An adhesive spreader bar hangs between two flat stays, and this part joins the bar to them. There are two on each bar, so 24 a year.

The bar is a square tube, 25 mm wide, of stainless steel 304. Your part sits across its upper face. The stays stand parallel to the bar, one on each side, with their inner faces 80 mm apart. Each stay is 8 mm thick and is held to your part by one M8 × 20 screw, whose axis lies 10 mm above the bar's upper face.

The two parts sit 100 mm to either side of the bar's middle, and the bar's ends lie 257 mm from it. If the bar catches under something, even at one end only, the lift can pull with 4.2 kN. Bars blocked with cured polyurethane are burnt out at 400 °C with this part still on them.

Burning out at 400 °C rules out aluminium and paint, and welding to a 304 tube points to the same steel. The part is an 80 mm length of 20 mm square bar, so its ends meet both stays directly. With the bar 20 high, the screw axis at 10 mm is also its centreline.

Each end has an M8 thread 15 mm deep. The screw uses 12 mm of it after passing the stay. The drilling stops 18.75 mm in, which is 8.75 mm short of the tube's side, so the section that bends is solid.

In the worst case the bar catches at one end. The nearer part then carries 4.2 × (257 + 100) / 200 = 7.5 kN, so each of its ends carries 3.75 kN, at 27.5 mm from the tube's side. That bends the 20 mm square to 77 MPa, and 304 yields at about 200 MPa. The threads are cut at both ends and nothing else needs machining.

CAD program (build123d, mm):

```python
"""Spreader lug. The origin is its middle, 10 mm above the bar's upper face; x runs from stay to stay, z up."""

from build123d import *

X = Vector(1, 0, 0)
Y = Vector(0, 1, 0)
PITCH = {4: 0.7, 5: 0.8, 6: 1, 8: 1.25, 10: 1.5, 12: 1.75, 14: 2, 16: 2}  # ISO 261, coarse
RAM_W = 80
BAR_LUG_W = 20
BAR_LUG_TAP = (8, 15)


def facing(point, way, across=None):
    """The place at point whose z looks along way."""
    return Plane(origin=point, x_dir=across or (Y if abs(way.X) > 0.9 else X), z_dir=way).location


def holes(points, way, d, depth, mode=Mode.SUBTRACT):
    """Holes into the face that looks along way."""
    with Locations(*[facing(point, way) for point in points]):
        Cylinder(d / 2, depth, align=(Align.CENTER, Align.CENTER, Align.MAX), mode=mode)


def blind_taps(points, way, d, depth, pitch=None):
    """Threads to that depth, drilled three pitches deeper."""
    pitch = pitch or PITCH[d]
    holes(points, way, d, depth)
    holes(points, way, round((d - pitch) * 10) / 10, depth + 3 * pitch)


with BuildPart() as part:
    Box(RAM_W, BAR_LUG_W, BAR_LUG_W)
    for way in (X, -X):
        blind_taps([way * RAM_W / 2], way, *BAR_LUG_TAP)

result = part.part
```
